- Carries a helicopter's tail rotor and encloses its drive shaft.
- Datum: mast axis, distances aft in mm.
- Clamps for a 45 mm round bar at 180 and 286, each 12 wide. Two braces hold it at 935, by a clamped collar of the same bore.
- A shaft coupling ends at 150 and must stay reachable.
- Bearing carriers 41 across slide in from behind; their rubber rings are chosen to suit the bore.
- The tail case takes the boom in a 45.05 socket whose floor is at 1,384. A plug 42.4 across and 31 long goes inside this end.
- M4 screws join the three: top, bottom and left at 1,372, and a second on the left at 1,364.
- Tail thrust: 62 N sideways at 1,415.
- Keep it light. 300 a year.

Clamps and carriers leave room for a wall of less than 2 mm: at 2 mm the bore would be 41 mm, and the carriers would not slide. I take 45 × 1.5 mm drawn tube in 6061-T6, sawn to 1,219 mm. It runs from 165, which leaves 15 mm open behind the coupling, to the floor of the tail case's socket.

Strength is no issue. The tail's 62 N acts 480 mm behind the braces: 30 N m over a section modulus of 2,157 mm³ is 14 MPa. The diameter serves stiffness, and a thin wall far from the axis gives that for the least weight.

The plug is wider than the 42 mm bore, so the aft end is bored to 42.5 mm over 33 mm. Drawn tube can come 0.1 mm over size, too wide for the 45.05 mm socket, so an end that measures over 45 mm is turned down to 45 mm over the same length and in the same setting. That leaves 1.25 mm of wall, nearly all of it backed by the plug. Four 4.2 mm holes pass the screws. There are no other holes; everything else clamps round the tube or grips inside it.

The model, in OpenSCAD:

```openscad
// Boom.

$fn = 96;

TAIL_X = 1415;
PLUG_ENDS = [-62, -26];
PLUG_NOSE = -31;
BOOM_D = 45;
BOOM_ENDS = [165, TAIL_X + PLUG_NOSE];
PLUG_SEAT = 42.5;
PLUG_SCREWS = [-43, -51];
eps = 0.1;

// Place along x from the tail shaft, and turn about x from +z, of the screws through case, boom and plug.
plug_screws = [
    [PLUG_SCREWS[0], 0],
    [PLUG_SCREWS[0], 180],
    [PLUG_SCREWS[0], 90],
    [PLUG_SCREWS[1], 90]
];

// A cylinder along x, between two places on it.
module rod(d, from, to) {
    translate([from, 0, 0])
        rotate([0, 90, 0])
            cylinder(d = d, h = to - from);
}

module boom() {
    start = BOOM_ENDS[0];
    end = BOOM_ENDS[1];
    seat_depth = PLUG_NOSE - PLUG_ENDS[0] + 2;

    difference() {
        rod(BOOM_D, start, end);
        rod(BOOM_D - 3, start - eps, end + eps);
        rod(PLUG_SEAT, end - seat_depth, end + eps);
        for (screw = plug_screws)
            translate([TAIL_X + screw[0], 0, 0])
                rotate([screw[1], 0, 0])
                    cylinder(d = 4.2, h = 30);
    }
}

boom();
```
